- The moving plate of a holding brake: springs push it against a lining, a magnet pulls it back by 0.25 mm.
- Magnet: pole rings of 72 to 88 mm and 116 to 142 mm diameter. About 2.1 mWb crosses from one to the other through this plate.
- Springs: six, 9 mm across, on a 129 mm circle, 167 N each.
- Lining: 90 to 114 mm diameter; it puts 14.3 N m on the plate.
- Three fixed posts, 9 mm across, on a 126 mm circle at 30°, 150° and 270°, take that torque. The plate slides along them.
- A splined hub, 70 mm across, turns inside.
- Dry, up to 130 °C. 6,000 a year.

Flux decides the thickness. It crosses the plate most densely at the inner pole's edge, 44 mm out, where 5 mm of steel offers 1,380 mm²: 1.5 T, still below saturation for S235.

Outside and bore follow the poles, 142 and 72 mm, so no pole area is wasted; the bore clears the hub by 1 mm. I blank the plate and grind both faces, because a gap of 0.25 mm leaves nothing for warp. Phosphate protects it without building up a thick layer.

Three open forks, 9.2 mm wide, guide it on the posts. Closed holes would leave only 3.4 mm of rim outside them. The forks end 58.4 mm from the axis, just beyond the lining's 57 mm, so the friction face stays whole. Each post takes about 76 N. The fork mouths are rounded by 2.5 mm.

CAD program (FreeCAD, mm):

```python
"""Armature."""

import math
import FreeCAD as App
import Part
from FreeCAD import Vector

BRAKE_D = 142
BRAKE_PCD = 126
SPACERS = 3
SPACER_START = 30
ARMATURE_T = 5
ARMATURE_BORE = 72
SPACER_D = 9


def open_slot(x, width, angle):
    """A round-ended notch from x outward, turned about the centre by angle."""
    r = width / 2
    low, high = Vector(x, -r, 0), Vector(x, r, 0)
    low_out, high_out = Vector(x + 20, -r, 0), Vector(x + 20, r, 0)
    outline = Part.Wire([
        Part.LineSegment(low_out, low).toShape(),
        Part.Arc(low, Vector(x - r, 0, 0), high).toShape(),
        Part.LineSegment(high, high_out).toShape(),
        Part.LineSegment(high_out, low_out).toShape(),
    ])
    slot = Part.Face(outline).extrude(Vector(0, 0, ARMATURE_T + 2))
    slot.translate(Vector(0, 0, -1))
    return slot.rotated(Vector(0, 0, 0), Vector(0, 0, 1), angle)


armature = Part.makeCylinder(BRAKE_D / 2, ARMATURE_T)
armature = armature.cut(Part.makeCylinder(ARMATURE_BORE / 2, ARMATURE_T + 2, Vector(0, 0, -1)))
# the seam of the rim falls in the first fork
armature.rotate(Vector(0, 0, 0), Vector(0, 0, 1), SPACER_START)

for i in range(SPACERS):  # the forks that slide on the spacers
    angle = SPACER_START + i * 360 / SPACERS
    armature = armature.cut(open_slot(BRAKE_PCD / 2, SPACER_D + 0.2, angle))

# the upright edges at the mouths of the forks
mouths = [e for e in armature.Edges
          if math.hypot(e.CenterOfMass.x, e.CenterOfMass.y) > BRAKE_D / 2 - 0.1]
armature = armature.makeFillet(2.5, mouths)

result = armature
Part.show(result)
```
